- Fixed part of a drone's outrunner motor, used upright and inverted in rain. Datum: mount face on the shaft axis; z toward the propeller, x out along the arm.
- Mount: 88 mm disc at z = 0; four M4 screws from below on a 77 mm circle at 45 degrees; two centring arcs, 41.45 mm outer radius, 1.5 mm high.
- Stator: bore 30.06 mm, z = 28 to 48; 0.4 mm air gap to the magnets.
- Bearings 12 x 24 x 6 mm at z = 23 and 43. The first is fixed; the second floats, backed by a 24 mm circlip.
- Turning bell: 88 mm across, from z = 23; its roof is at 55.5.
- Controller 36 x 50 x 14 mm under the stator: M3 screws at y = ±20; needs cooling. Three leads with 3.5 mm bullets pass up at x = -32, y = 0 and ±7.
- Light pipe, 3.7 mm, at +x, z = 8.
- Load: 95 N either way, 3.5 N m.
- 800 a year.

The 0.4 mm air gap decides the process: stator seat and bearing bore are turned in one chucking, so they run true to each other. 6061-T6 is light and carries heat.

The post is 30 mm outside with a 24.02 mm bore, a 3 mm wall. The bore's step stops the fixed bearing toward the mount only. An upright rotor pulls it off the step with 95 N, so its outer ring is bonded into the bore; the circlip only backs up that bond. The circlip groove starts 0.3 mm beyond the floating bearing, so that ring can move.

Below, a cup is milled from the other side, with a 2.5 mm wall and a 3 mm roof. A pad stands 2 mm down from the roof; the controller is screwed against it, so its heat enters the base and it covers the bearings' bore. Two 2 mm drains, near the roof and near the mouth, put one at the bottom either way up.

Four bosses take the M4 threads. Three 5 mm holes pass the bullets, and a 4 mm hole the light pipe. Three shallow grooves run round the rim.

The part in OpenSCAD (millimetres):

```openscad
/* Motor base. Here z = 0 is the middle of the arm's tube; the mount face, the brief's datum, lies at z = 23. The post carries stator and bearings; in the cup under it the speed controller is bedded in heat-conducting silicone on a raised pad, and so shuts the bearings' bore. */

$fn = 180;

eps = 0.01;
PITCH = 0.7;  // M4, ISO 262 coarse
MOTOR_D = 88;
BASE_Z = 23;
BASE_TOP = 45;
BASE_SCREW_R = 38.5;
BASE_GROOVES = [27, 33, 39];
GROOVE_W = 1.5;
GROOVE_DEPTH = 0.6;
BASE_WALL = 2.5;
BASE_ROOF = 42;
BOSS_R = 5;
POST_D = 30;
POST_TOP = 76;
POST_SHOULDER_D = 34;
POST_BORE = 21;
BEARING_D = 24;
BEARING_W = 6;
BEARING_Z = [46, 66];
SEAT_PLAY = 0.02;
BEARING_TOP = BEARING_Z[1] + BEARING_W;
CIRCLIP_GROOVE = 25.2;
CIRCLIP_SLOT = 1.3;
FLOAT_ROOM = 0.3;  // between the floating ring and the circlip, which only backs up the bond
CIRCLIP_Z = BEARING_TOP + FLOAT_ROOM;
STATOR_Z = 51;
DRAIN_D = 2;
LENS_Z = 31;
LENS_PIPE = 4;
ESC_SCREW_Y = 20;
ESC_PAD = [48, 30];
ESC_PAD_Z = 40;
CUP_DRAINS = [25, 40.8];  // one lies at the bottom of the cup either way up
PHASE_X = -32;
PHASE_Y = [-7, 0, 7];
PHASE_HOLE = 5;
ROOM_FILLET = 6.5;
SIDES = [-1, 1];

// Drilled along +z from the origin, which lies on the face that it opens.
module drilled(d, depth) {
    translate([0, 0, -eps])
        cylinder(d = d, h = depth + eps);
}

// A blind thread, drilled three pitches deeper.
module tapped(d, depth) {
    drilled(d, depth);
    drilled(d - PITCH, depth + 3 * PITCH);
}

module at_base_screws() {
    for (a = [45 : 90 : 315])
        rotate(a) translate([BASE_SCREW_R, 0]) children();
}

SEAT_R = (BEARING_D + SEAT_PLAY) / 2;

module profile() {
    difference() {
        polygon([
            // outside, from the top down
            [POST_D / 2 - 0.5, POST_TOP],
            [POST_D / 2, POST_TOP - 0.5],
            [POST_D / 2, STATOR_Z],
            [POST_SHOULDER_D / 2, STATOR_Z],
            [POST_SHOULDER_D / 2, BASE_TOP],
            [MOTOR_D / 2 - 0.5, BASE_TOP],
            [MOTOR_D / 2, BASE_TOP - 0.5],
            [MOTOR_D / 2, BASE_Z],
            // inside, from the bottom up
            [POST_BORE / 2, BASE_Z],
            [POST_BORE / 2, BEARING_Z[0]],
            [SEAT_R, BEARING_Z[0]],
            [SEAT_R, POST_TOP - 0.5],
            [SEAT_R + 0.5, POST_TOP]
        ]);
        for (z = BASE_GROOVES)
            translate([MOTOR_D / 2 - GROOVE_DEPTH, z])
                square([2 * GROOVE_DEPTH, GROOVE_W]);
    }
}

module room() {
    offset(r = ROOM_FILLET) offset(delta = -ROOM_FILLET)
        difference() {
            circle(MOTOR_D / 2 - BASE_WALL);
            at_base_screws() circle(BOSS_R);
        }
}

module esc_pad() {
    hull()
        for (s = SIDES)
            translate([0, s * (ESC_PAD[0] - ESC_PAD[1]) / 2])
                circle(d = ESC_PAD[1]);
}

difference() {
    rotate_extrude() profile();

    translate([0, 0, CIRCLIP_Z])
        cylinder(d = CIRCLIP_GROOVE, h = CIRCLIP_SLOT);

    // the cup, with the raised pad left standing on its roof
    difference() {
        translate([0, 0, BASE_Z - eps])
            linear_extrude(BASE_ROOF - BASE_Z + eps) room();
        translate([0, 0, ESC_PAD_Z])
            linear_extrude(BASE_ROOF - ESC_PAD_Z + eps) esc_pad();
    }

    for (s = SIDES)
        translate([0, s * ESC_SCREW_Y, ESC_PAD_Z])
            drilled(3, BASE_TOP - ESC_PAD_Z + eps);

    for (z = CUP_DRAINS)
        translate([-MOTOR_D / 2, 0, z])
            rotate([0, 90, 0]) drilled(DRAIN_D, 2 * BASE_WALL);

    translate([0, 0, BASE_Z])
        at_base_screws() tapped(4, 9);

    for (y = PHASE_Y)
        translate([PHASE_X, y, BASE_ROOF])
            drilled(PHASE_HOLE, BASE_TOP - BASE_ROOF + eps);

    // a flat lies uppermost, just clear of the groove above
    translate([MOTOR_D / 2, 0, LENS_Z])
        rotate([0, -90, 0]) rotate(180 / 48)
            drilled(LENS_PIPE, 2 * BASE_WALL, $fn = 48);
}
```
